Near the top of a pool cleaner's two tubes sits a foam float, and this part encloses it from below. Datum: the part's lower face, z = 0, square to the tubes.

- Two 32 mm tubes pass through, 23 mm either side of centre. They are fixed elsewhere and carry no load here.
- The float is up to 44 mm wide, cut out round the tubes, and 53.5 mm the other way. It starts at z = 2.6, rises past the top, and lifts 0.85 N.
- At z = 58 the part meets a head with an oval rim of 89.6 × 61.2 mm, whose centre lies 0.5 mm toward one tube (-x).
- Two tabs of an ASA plate, each 32 mm wide, reach 5 mm down into it. Their outer faces are 27.1 mm from centre, on the sides away from the tubes.
- Water must fill and drain the space; air leaves at the top.
- Sun, chlorine, knocks from ladders. 20,000 a year.

It holds a float in and keeps knocks off, so a thin cup is enough: injection moulded ASA with a 2.3 mm wall, which cements to the plate's tabs.

Its oval grows from 84.6 × 56 mm at the floor to 88 × 59 mm at the mouth. The head's rim then stands 0.3 to 1.3 mm proud of it, and the taper, over 1°, releases it from the mould. At the mouth the inside leaves 0.1 mm round the tabs for cement.

The tube holes are 0.2 to 0.3 mm clear a side. The cup therefore slides over both tubes without forcing them, and water seeps through. Two 3 mm holes between the tubes flood and drain it properly; sealed, it would trap air and upset the float's trim.

The floor's outer edge is rounded to 2 mm, so that it doesn't catch.

The model, in CadQuery:

```python
"""Upper collar. The buoyancy ring: a cup that holds the float. It floods and drains through its floor, and its air leaves by the head's vent."""

import cadquery as cq

WALL = 2.3  # of the rigid mouldings
PLAY = 0.2  # running clearance a side
CORNER = 0.6  # inside radius of the mouldings
VENT_D = 3
VENT_Y = 16
TUBE_D, TUBE_X = 32, 23
TUBE_R = TUBE_D / 2
UPPER_AT = 373
HEAD_AT = 431
COLLAR_EDGE = 1.5
UPPER_COLLAR = [(0, 42.3, 28), (HEAD_AT - UPPER_AT, 44, 29.5)]  # height, half length, half width
TUBES = [(TUBE_X, 0), (-TUBE_X, 0)]


def row_at(rows, z):
    """The row between the first two at that height."""
    t = (z - rows[0][0]) / (rows[1][0] - rows[0][0])
    return (z, *(a + t * (b - a) for a, b in zip(rows[0][1:], rows[1][1:])))


def cup(rows, corner, inset=0.0):
    """An oval body between two rows, set in by so much all round, and rounded into its floor."""
    (z0, x0, y0), (z1, x1, y1) = rows
    return (
        cq.Workplane("XY", origin=(0, 0, z0))
        .ellipse(x0 - inset, y0 - inset)
        .workplane(offset=z1 - z0)
        .ellipse(x1 - inset, y1 - inset)
        .loft(ruled=True)
        .faces("<Z")
        .edges()
        .fillet(corner)
    )


room = cup([row_at(UPPER_COLLAR, WALL), UPPER_COLLAR[1]], CORNER, inset=WALL)

seat = cq.Solid.makeCone(TUBE_R + PLAY + 0.1, TUBE_R + PLAY, WALL)
seats = cq.Workplane("XY").pushPoints(TUBES).eachpoint(lambda loc: seat.moved(loc), True)

vents = (
    cq.Workplane("XY")
    .pushPoints([(0, VENT_Y), (0, -VENT_Y)])
    .circle(VENT_D / 2)
    .extrude(WALL)
)

result = cup(UPPER_COLLAR, COLLAR_EDGE + 0.5).cut(room).cut(seats).cut(vents)
```
